At the end of a lifting arm the gripper turns under a fixed bearing housing. Stop pins strike each other in the gap between them, at about head height, and so end the turn. A guard has to close that gap.

- Datum: the top of the housing's flange. The flange is 156.6 mm across and 12 mm thick, with three M5 threads in its rim, 6 mm down, at 30°, 150° and 270°.
- Below the flange the housing is 84 mm across, down to 62 mm.
- The turning part is 76 mm across and begins at 68 mm. The guard must not touch it.
- No finger may get into the gap between 62 and 68 mm.
- The guard goes on from below, before the gripper is fitted.
- No load but knocks from hands and cartons. 60 a year.

The guard is a round cup, open at the top. For 60 a year it is spun from a 1.5 mm DC01 disc over one simple former. Deep drawing would need a punch and die, and a rolled shell would leave a seam to grind.

It is 160 mm across, so the inside is 157 mm and slips over the flange with 0.2 mm all round. It hangs 72 mm down, 4 mm past the start of the turning part, so its floor covers the gap. The floor's 82 mm hole leaves 3 mm round the 76 mm part, too little for a finger.

The 15 mm inner radius at the bottom lets the sheet flow in spinning and leaves no sharp corner at head height. Three 5.5 mm holes, 6 mm below the rim, take the M5 screws. Tumbling breaks the edges.

The model, in CadQuery:

```python
"""Swivel drum, the way up it hangs. z = 0 is the underside of its floor; the brief's datum, the top of the flange, is at z = 72."""

import cadquery as cq

M5 = 5
CLEAR = {5: 5.5, 6: 6.6, 8: 9, 10: 11, 12: 13.5, 16: 17.5}
DRUM_D, DRUM_H, DRUM_R, DRUM_T, DRUM_HOLE = 160, 72, 15, 1.5, 82
SWIVEL_FLANGE_T = 12

DRUM_SCREWS = (30, 150, 270)

part = (
    cq.Workplane("XY")
    .circle(DRUM_D / 2)
    .extrude(DRUM_H)
    .faces("<Z")
    .edges()
    .fillet(DRUM_R + DRUM_T)
    .faces(">Z")
    .shell(-DRUM_T)
    .faces("<Z")
    .workplane(origin=(0, 0, 0))
    .hole(DRUM_HOLE)
)

screw = (
    cq.Workplane("YZ", origin=(0, 0, DRUM_H - SWIVEL_FLANGE_T / 2))
    .circle(CLEAR[M5] / 2)
    .extrude(DRUM_D)
)
for a in DRUM_SCREWS:
    part = part.cut(screw.rotate((0, 0, 0), (0, 0, 1), a))

result = part
```
